This plate closes the front of a 5 bar vane motor, carries the rotor's front bearing, and should lead air that leaks inward back to the exhaust. It slides into a 20 mm H6 bore and is clamped between the cylinder and a washer with a 9.6 mm bore, 7 mm ahead of the cylinder. Ahead of the cylinder's face, the rotor is 4.4 mm across for 0.8 mm, then has a 5.2 mm collar; a 0.7 mm wave spring, 7.2 x 8.8 mm, pushes on the 4 x 9 x 4 mm bearing, which lies at 3.2 to 7.2 mm and carries about 90 N. A 1.5 mm pin, 8.45 mm from the axis at -90 degrees seen from behind, aligns plate and cylinder; the exhaust side of the 15.5 mm cylinder bore spans -47 to 55 degrees, and 1.14 mm thick vanes sweep the face. Output is 1,000 a year.

Leakage is the main concern, since oiled air creeping along the rotor would blow through the bearing. The bore round the 5.2 mm collar is 5.26 mm, a gap of 0.03 mm. Before that gap, a 5.8 mm recess collects the air at the rotor's undercut, and a groove 1.5 mm wide and 0.8 mm deep takes it to the exhaust side.

A radial groove would line up with each passing vane, and a 1.14 mm vane could drop into it. This one runs 2.1 mm beside the axis, so every vane crosses it at an angle.

The bearing pocket is 9 mm H6 and 4.5 mm deep, for the spring and most of the bearing. The last 0.2 mm stands out into the washer's bore. Behind the pocket 2.5 mm of web remains, or 1.7 mm under the groove.

The vanes rub on the rear face, so the plate is turned from 31CrMoV9, milled, nitrided and ground. Depths are measured from that face.

The model, in OpenSCAD:

```openscad
// Front plate. z = 0 is its front face and z runs to the rear; the face that lies on the cylinder is at z = 7.

$fn = 96;

EDGE = 0.2;
FINE_EDGE = 0.1;
SLIP = 0.02;
GAP = 0.03;
ROTOR_BRG_D = 9;  // 684
MOTOR_D = 20;
FRONT_PLATE_L = 7;
FRONT_WEB = 2.5;
ROTOR_COLLAR_D = 5.2;
GATHER_D = 5.8;
// the groove runs askew, so that no vane drops into it
BLEED_W = 1.5;
BLEED_H = 0.8;
BLEED_Y = 2.1;
BLEED_L = 7.4;
DOWEL_D = 1.5;
DOWEL_R = 8.45;

eps = 0.01;

// The profile that the plate is turned from, with its free edges broken.
module half_section() {
    r_out = (MOTOR_D - SLIP) / 2;
    r_brg = ROTOR_BRG_D / 2;
    r_collar = ROTOR_COLLAR_D / 2 + GAP;
    z_web = FRONT_PLATE_L - FRONT_WEB;
    polygon([
        // outside
        [r_out - EDGE, 0],
        [r_out, EDGE],
        [r_out, FRONT_PLATE_L - EDGE],
        [r_out - EDGE, FRONT_PLATE_L],
        // bore
        [r_collar + FINE_EDGE, FRONT_PLATE_L],
        [r_collar, FRONT_PLATE_L - FINE_EDGE],
        [r_collar, z_web + FINE_EDGE],
        [r_collar + FINE_EDGE, z_web],
        [r_brg, z_web],
        [r_brg, FINE_EDGE],
        [r_brg + FINE_EDGE, 0]
    ]);
}

module bleed() {
    circle(d = GATHER_D);
    hull()
        for (x = [0, BLEED_L])
            translate([x, BLEED_Y]) circle(d = BLEED_W);
}

difference() {
    rotate_extrude() half_section();
    translate([0, 0, FRONT_PLATE_L - BLEED_H])
        linear_extrude(BLEED_H + eps) bleed();
    translate([0, -DOWEL_R, -eps])
        cylinder(d = DOWEL_D, h = FRONT_PLATE_L + 2 * eps);
}
```
